In a brace's ankle, a stack of disc springs resists the foot as it tips up. A fitter needs to set the stack's position, and separately where the movement ends. This piece does the first and holds the screw for the second. 200 a year.

Depths below the rim of the aluminium spring channel:
- M14 × 1 thread, 24 mm deep, behind a conical mouth that narrows from 15 mm at 20° a side;
- stack's top washer, 12.6 mm across, at 17.6 mm: it pushes up on this piece;
- from the washer a 6 mm plunger sticks up 2.5 mm, with a 9 mm retaining clip, 0.7 mm thick, at its foot. Both rise 3.7 mm in use;
- an M8 × 8 set screw, coaxial, stops the plunger.

The stop bears 4.4 kN. Settings must survive two million steps, yet stay adjustable from above. Sweat and rain.

One threaded sleeve does both jobs: M14 × 1 outside to set the stack, M8 through its middle for the stop screw. It is turned from 303 stainless, 20.5 mm long, and stands 2.9 mm above the rim, where a screwdriver reaches its 2 mm slot.

The lower end is bored to 10.3 mm, 5.5 mm deep. The clip's top rises to 4.4 mm, so it never touches. A cone at the mouth guides the clip in. The ring outside that cone presses on the washer.

A groove with an 11.4 mm root, 10 mm up, takes an 11 × 1.5 O-ring. Squeezed in the thread, it brakes the adjuster against creeping, and the channel's cone eases it in. The ring doesn't hold the stop screw: that goes in with medium-strength thread lock, and takes a fresh drop at each new setting. A key undoes it from above, through a hollow two-pronged driver that holds the sleeve by its slot; otherwise the sleeve would turn with the screw and shift the stack.

About 12 mm of full thread is in mesh: 4,400 / (0.75 × π × 14 × 12.2) = 11 MPa of shear. If the whole stop load crossed the groove, its 52 mm² would see 85 MPa.

The part in build123d (millimetres):

```python
"""Front adjuster. z = 0 is its lower end, on the stack's washer 17.6 below the channel's rim; z runs up."""

from math import radians, tan
from build123d import *

CROSS_PIN_Z = 2
CROSSHEAD_W = 20
CROSSHEAD_TOP = 12.7
ROD_SHOULDER = CROSS_PIN_Z + CROSSHEAD_TOP
ROD_END_L = 6
PIVOT_D, BUSH_WALL, BUSH_L, PIN_LAND = 8, 1, 3.7, 3.5
RUN = 0.03
LAP = 0.008
PRESS = 0.03
PIN_PRESS = 0.03
CHEEK = 10.5
PIVOT_HEAD = (13, 1.5)
HOLDER_HEAD = (11.3, 2.5)
HOLDER_L = 5.5
ACC_D = 22
BORE_D = 16
SPOOL_D = 6
VALVE_D = 6
GALLERY_D = 3
ROD_D = 8
NECK_Z = 66
BODY_TOP = 149
SENSOR_Z = 123
HIGH_Z = 128.8
LOW_Z = 138
GLAND_THREAD, CAP_THREAD, CHECK_THREAD, SLEEVE_THREAD, THREAD_L = 18, 24, 8, 12, 5  # all of 1 mm pitch
GLAND_Z = NECK_Z - 4
CAP_BOSS = (10, 2.5)
PISTON_Z, PISTON_L, PISTON_D, ACC_PISTON_Z, ACC_PISTON_L, ACC_STEM = 72.9, 8.5, BORE_D - 0.2, 94, 7, 15.5
BAND_GROOVE, CUP_GROOVE = (13, PISTON_Z + 2, 2.6), (11, PISTON_Z + 6, 3.4)  # root, height and width
SPACER_Z = 126
SPACER_T = 1.5
SPRING_SEAT_Z = 168
CAP_TOP = 177
CHECK_SEAT_Z = 135
CHECK_TOP = 152.3
CHECK_THREAD_Z = (141, 144.5)
SPOOL_Z, SPOOL_TRAVEL, SPOOL_STOP, SPOOL_GLAND_TOP, SPOOL_STEM = 115, 4, 140, 153, 3
SPOOL_COLLAR = 5.3
GLAND_FLANGE = (10.2, 1.2)
SPOOL_NECK = 3.8
SPOOL_GROOVE = 4.5
STEM_POCKET = (4.7, 5)
ORIFICE_Z = 134.1
SLEEVE_Z, SLEEVE_ROOF, CARTRIDGE_THREAD_Z = 119.5, 141.5, (142.5, 146)
ROTOR_Z = 120
ROTOR_TOP = 148.8
ROTOR_STEM = 4
MOTOR_Z = 151
BUTTON_Z, BUTTON_TOP, BUTTON_D = SPOOL_GLAND_TOP + SPOOL_TRAVEL, 187, 10
STEM_TOP = BUTTON_Z + 6
CHECK_SEAL_Z, CARTRIDGE_SEAL_Z, SLEEVE_SEALS_Z, SPOOL_SEAL_Z, ROTOR_SEAL_Z, ACC_SEAL_Z = 145.8, 146.8, (125.2, 132.7), 144.4, 143.8, ACC_PISTON_Z + 3.5
KEY_GAP = 0.6
SWITCH_H = 1.5
CASE = (57, 87, 15)
LID = (52, 80, 5)
LID_TOP = 1.8
LID_Y = 1 - CASE[2]
CHARGER_Y = -12.2
CHARGER_T = 1
FOLLOWER_T = 4
FOLLOWER_PILOT = 1.25
FOLLOWER_PLAY = 0.15
ADJUSTER_D = 14
ANKLE_GAP = 2.5
NUT_D = 10.5
NUT_HEAD = (13.8, 2.5)
NUT_RECESS = (14, NUT_HEAD[1])
NUT_PILOT = 2.5
ANKLE_BACK = 8
MANDREL_HEAD, MANDREL_D, STACK_L, STACK_WASHER_T = (12.7, 4.5), 6, 59, 1.5
CLIP_Z = MANDREL_HEAD[1] + STACK_L + STACK_WASHER_T
MANDREL_L = CLIP_Z + 2.5
ADJUSTER_RING_Z = 11
ADJUSTER_L, ADJUSTER_SLOT = {"front": 20.5, "rear": 16.5}, (2, 1.5)
ADJUSTER_BORES, ADJUSTER_MOUTH = {"front": (10.3, 5.5), "rear": (10.3, 7.5)}, 11.2  # room for the retainer, and its lead-in


def steps(start, *lengths, edge=0.3):
    """A shaft's outside from z = start: (diameter, end z) in turn, with both ends chamfered."""
    points, z = [], start
    for d, end in lengths:
        points += [(d, z), (d, end)]
        z = end
    (d0, z0), (d1, z1) = points[0], points[-1]
    return [(d0 - 2 * edge, z0), (d0, z0 + edge), *points[1:-1], (d1, z1 - edge), (d1 - 2 * edge, z1)]


def ring_groove(land, root, z, width=2):
    """Two steps of a shaft: its land as far as a groove at z, and that groove."""
    return (land, z - width / 2), (root, z + width / 2)


PROFILES = {
    "pivot bush": steps(0, (PIVOT_D + 2 * BUSH_WALL + PRESS, BUSH_L)),
    "pivot pin": steps(-2 * CHEEK - 0.05, (PIVOT_D - RUN, 0), PIVOT_HEAD),
    **{name: steps(0, (PIVOT_D + PIN_PRESS, PIN_LAND), (PIVOT_D - RUN, length), edge=0.5)
       for name, length in (("crank pin", 2 * CHEEK), ("cross pin", CROSSHEAD_W))},
    "magnet holder": steps(-HOLDER_L, (5, -1.3), (3.8, 0), HOLDER_HEAD),
    "follower nut": steps(-FOLLOWER_T - FOLLOWER_PILOT - FOLLOWER_PLAY, (PIVOT_D - RUN, 0), NUT_HEAD),
    "bearing nut": steps(NUT_RECESS[1] - ANKLE_BACK - ANKLE_GAP - NUT_PILOT, (NUT_D - RUN, 0), NUT_HEAD),
    "piston rod": steps(ROD_SHOULDER - ROD_END_L, (5, ROD_SHOULDER - 1.5), (3.8, ROD_SHOULDER), (ROD_D - RUN, PISTON_Z),
                        *ring_groove(PISTON_D, *BAND_GROOVE), *ring_groove(PISTON_D, *CUP_GROOVE), (PISTON_D, PISTON_Z + PISTON_L)),
    "gland": steps(GLAND_Z, (21.6, NECK_Z), (GLAND_THREAD - 1.4, NECK_Z + 1.5), (GLAND_THREAD, NECK_Z + THREAD_L), edge=0.6),
    "accumulator piston": steps(ACC_PISTON_Z, *ring_groove(ACC_D - 0.08, ACC_D - 3.3, ACC_SEAL_Z, 2.7),
                                (ACC_D - 0.08, ACC_PISTON_Z + ACC_PISTON_L), (9, ACC_PISTON_Z + ACC_PISTON_L + ACC_STEM), edge=0.5),
    "spacer": steps(SPACER_Z, (20.2, SPACER_Z + SPACER_T), (14.6, SPACER_Z + 5), edge=0.2),
    "spring seat": steps(SPRING_SEAT_Z - 3, (14.4, SPRING_SEAT_Z), (20.2, SPRING_SEAT_Z + 2)),
    "spring cap": steps(BODY_TOP - THREAD_L, (CAP_THREAD, BODY_TOP - 1.5), (CAP_THREAD - 1.4, BODY_TOP), (CAP_THREAD + 1, CAP_TOP),
                        (CAP_BOSS[0], CAP_TOP + CAP_BOSS[1]), edge=0.6),
    "check seat": steps(CHECK_SEAT_Z, (6.7, CHECK_SEAT_Z + 1.3), (5.5, CHECK_THREAD_Z[0]), (CHECK_THREAD, CHECK_THREAD_Z[1]), (6.6, CHECK_SEAL_Z + 1.2),
                        (8.9, BODY_TOP + 0.3), (11.5, CHECK_TOP)),
    "spool": steps(SPOOL_Z, (SPOOL_D - LAP, SENSOR_Z - 3), (SPOOL_NECK, HIGH_Z + GALLERY_D / 2), *ring_groove(SPOOL_D - LAP, SPOOL_GROOVE, ORIFICE_Z),
                   *ring_groove(SPOOL_D - LAP, SPOOL_NECK, LOW_Z, 1.6), (SPOOL_COLLAR, SPOOL_STOP), (STEM_POCKET[0] - 0.2, SPOOL_SEAL_Z - 0.7),
                   (SPOOL_STEM - 2 * RUN, BUTTON_Z), (1.9, BUTTON_Z + 1.2), (2.5, STEM_TOP)),
    "spool gland": steps(SPOOL_STOP, (6.7, CARTRIDGE_THREAD_Z[0]), *ring_groove(CHECK_THREAD, 6.7, CARTRIDGE_SEAL_Z, 1.6), (8.25, BODY_TOP),
                         (GLAND_FLANGE[0], SPOOL_GLAND_TOP)),
    "sleeve": steps(SLEEVE_Z, *ring_groove(9.45, 7.9, SLEEVE_SEALS_Z[0], 1.4), *ring_groove(9.45, 8.2, HIGH_Z, GALLERY_D),
                    *ring_groove(9.95, 8.4, SLEEVE_SEALS_Z[1], 1.4), (9.95, LOW_Z - 2.5), (8.6, CARTRIDGE_THREAD_Z[0]),
                    *ring_groove(SLEEVE_THREAD, 10.6, CARTRIDGE_SEAL_Z, 1.6), (12.15, BODY_TOP), (14.6, MOTOR_Z)),
    "rotor": steps(ROTOR_Z, *ring_groove(VALVE_D - LAP, 4.4, LOW_Z, 3.2), (VALVE_D - LAP, SLEEVE_ROOF - 0.1),
                   *ring_groove(ROTOR_STEM - 0.12, 2.3, ROTOR_SEAL_Z, 1.4), (ROTOR_STEM - 0.12, ROTOR_TOP), edge=0.2),
    "button": steps(BUTTON_Z, (6, BUTTON_TOP - 3), (BUTTON_D, BUTTON_TOP), edge=0.6),
    "test button": steps(CHARGER_T + SWITCH_H + KEY_GAP - CHARGER_Y, (7, LID[2] - LID_Y - LID_TOP), (3.9, LID[2] - LID_Y + 1.2)),
    "ferrule": steps(-4.5, (6, 0), (5, 5.5)),
    "mandrel": steps(0, MANDREL_HEAD, (MANDREL_D, CLIP_Z), (4, CLIP_Z + 0.75), (MANDREL_D, MANDREL_L)),
    "stack washer": steps(0, (12.6, STACK_WASHER_T), edge=0.2),
    **{f"{name} adjuster": steps(0, *ring_groove(ADJUSTER_D, 11.4, ADJUSTER_RING_Z), (ADJUSTER_D, length), edge=0.7)
       for name, length in ADJUSTER_L.items()},
}
OUT = Rot(90, 0, 0)
CUT = Mode.SUBTRACT


def outline(*corners, grow=0):
    """A sketch through corners (u, v) or (u, v, radius)."""
    with BuildSketch() as sketch:
        Polygon(*[corner[:2] for corner in corners], align=None)
        for u, v, radius in (corner for corner in corners if len(corner) == 3):
            fillet(sketch.vertices().sort_by_distance((u, v, 0))[0], radius)
        if grow:
            offset(amount=grow)
    return sketch.sketch


def patch(u0, u1, v0, v1, *radius):
    return outline((u0, v0, *radius), (u1, v0, *radius), (u1, v1, *radius), (u0, v1, *radius))


def centred(width, height, *radius):
    return patch(-width / 2, width / 2, -height / 2, height / 2, *radius)


def upward(sketch, z0, z1, mode=Mode.ADD, frame=Location()):
    """Extrudes a sketch in (x, y) from z0 to z1."""
    extrude(frame * Pos(0, 0, min(z0, z1)) * sketch, abs(z1 - z0), dir=Plane(frame).z_dir, mode=mode)


def spun(*points, mode=Mode.ADD, frame=Location()):
    """Revolves a closed profile of (diameter, z) about the frame's z."""
    revolve(frame * OUT * outline(*[(d / 2, z) for d, z in points]), Axis(frame), mode=mode)


def turned(profile, bore=0):
    spun((bore, profile[0][1]), *profile, (bore, profile[-1][1]))


def drilled(frame, *sizes, point=140):
    """A stepped hole down the frame's -z: (diameter, depth) in turn; the last ends in the drill's point."""
    points, z = [(0, 0)], 0
    for d, depth in sizes:
        points += [(d, z), (d, -depth)]
        z = -depth
    spun(*points, (0, z - d / 2 / tan(radians(point / 2))), mode=CUT, frame=frame)


def lead_in(frame, d, angle=90):
    """A cone down the frame's -z at the mouth of a bore."""
    depth = 1.5 / tan(radians(angle / 2))
    spun((0, 0), (d, 0), (d - 3, -depth), (0, -depth), mode=CUT, frame=frame)


name = "front"

with BuildPart() as screw:
    turned(PROFILES[f"{name} adjuster"], 8)
    drilled(Rot(180, 0, 0), ADJUSTER_BORES[name], point=180)
    lead_in(Rot(180, 0, 0), ADJUSTER_MOUTH)
    upward(centred(20, ADJUSTER_SLOT[0]), ADJUSTER_L[name] - ADJUSTER_SLOT[1], 30, CUT)

result = screw.part
```
